On a rotary table, a retainer disc screwed under the spindle stops the work table from lifting. A shim between the two sets how much it can lift.

- Spindle: flat foot, 69.98 mm outside, 28 mm bore.
- Bush: 70 mm bore round the spindle. It ends nominally 0.46 mm below the spindle's foot, but this varies from table to table.
- Retainer: flat, with a 28 mm hole. It must run 0.04 mm clear of the bush's end, and wear there must be adjustable later.
- Screws: four M8 at radius 24.5 mm pass through, each tightened to about 36.6 mm² × 440 MPa = 16 kN.
- Tools are pushed up through the 28 mm hole.
- Oil and some coolant reach it.
- 120 tables a year, one shim in each.

Lift has to be set to hundredths, while the parts around the gap vary by more than that. I therefore make the shim the adjustable piece: the fitter measures the gap and picks a thickness, nominally 0.5 mm. That is 0.04 mm more than the 0.46 mm step. When the bush's end wears, a thinner shim restores the play.

It is laser cut from 304 stainless shim stock, which comes rolled to thickness and needs no grinding. Rust would change the setting. Tumbling takes off the burrs, which would hold the faces apart.

The outside is 68 mm, about 1 mm inside the spindle's edge, so it can't rub in the bush. The 30 mm hole keeps clear of tools passing through. Four 9 mm holes clear the M8 screws and leave 5 mm of metal to each edge.

The screws press it with 64,000 N / 2,670 mm² = 24 MPa, far too little to crush it.

CAD program (CadQuery, mm):

```python
"""Retainer shim."""

import cadquery as cq

JOURNAL_D = 70
SHIM_T = 0.5
SPINDLE_CLEAR_D = 28
RETAINER_SCREW_R = 24.5
RETAINER_HOLE_D = 9

result = (
    cq.Workplane("XY")
    .circle(JOURNAL_D / 2 - 1)
    .circle(SPINDLE_CLEAR_D / 2 + 1)
    .polarArray(RETAINER_SCREW_R, 0, 360, 4)
    .circle(RETAINER_HOLE_D / 2)
    .extrude(SHIM_T)
)
```
